- Sliding section of a telescopic boom, 750 mm stroke.
- Datum: the cylinder's rear pin, boom closed; distances forward.
- The outer section is 104 x 144 mm inside. Pads and shims take 6.8 mm a side, with 0.2 mm of play.
- Fixed front pads are centred at 1,145 mm.
- Four pads travel with this part, centred at 85 mm, one on each face, each with two M6 screws 36 mm apart.
- The cylinder lies inside: barrel 70 mm, valve block ending at 28 mm, front pin 25 mm across at 1,280 mm.
- Nose plates join its sides up to 1,307 mm.
- Worst load, boom out and level: a 300 kg pane 1.92 m and a 190 kg head 1.5 m ahead of the front pads.
- Outdoors; 150 a year.

Clearance on all sides leaves an outside of 90 × 130 mm. No standard hollow section has that shape: 120 × 80 × 6 mm leaves 68 mm for the 70 mm barrel, and 150 × 100 mm is too big for the outer section. So the part is pressed as two channels from 6 mm S355MC, welded right through along the middle of its sides and dressed flush outside for the pads, then sawn to length and drilled in a jig.

With a 6 mm wall the bore is 78 × 118 mm and passes the 70 mm barrel with 4 mm a side. The load gives 9.81 × (300 × 1.92 + 190 × 1.5) = 8.4 kN·m. Over a section modulus of about 84,000 mm³ that is 101 MPa, well under the yield of S355.

The tube starts at 32 mm, just ahead of the valve block, and is 1,280 mm long. Fully out, its rear pads are still 310 mm behind the front ones, and they take about 27 kN.

The 25 mm pin hole goes through the side walls at mid-height, where bending stress is lowest. All four walls are tapped M6 for the rear pads, since nuts inside would foul the cylinder.

The model, in build123d:

```python
"""Inner tube. Y runs forward and Z up; the origin is on the tube's axis, 100 mm behind the cylinder's rear pin."""

from build123d import *

INNER = (90, 130)
BOOM_R = 12
INNER_WALL = 6
INNER_U = (132, 1412)
REACH_US = (100, 1380)  # the telescope cylinder's pins
PAD_SCREWS = (-18, 18)
REAR_PAD_U = 185
X, Y, Z = Vector(1, 0, 0), Vector(0, 1, 0), Vector(0, 0, 1)


def box_section(w, h, wall, r, plane=Plane.XY):
    with BuildSketch(plane) as sketch:
        RectangleRounded(w, h, r)
        RectangleRounded(w - 2 * wall, h - 2 * wall, r - wall, mode=Mode.SUBTRACT)
    return sketch.sketch


def aim(point, way, across=None):
    """The place whose Z points that way."""
    way = Vector(way).normalized()
    return Plane(origin=point, x_dir=across or (Y if abs(way.X) > 0.9 else X - way * way.X), z_dir=way).location


def holes(d, spots, depth=None):
    with Locations(*spots):
        Hole(d / 2, depth)


with BuildPart() as p:
    extrude(box_section(*INNER, INNER_WALL, BOOM_R, Plane.XZ.offset(-INNER_U[0])), INNER_U[1] - INNER_U[0], dir=Y)
    holes(25, [aim((0, REACH_US[1], 0), X)])
    holes(6, [aim((0, REAR_PAD_U + u, 0), way) for u in PAD_SCREWS for way in (X, Z)])

result = p.part
```
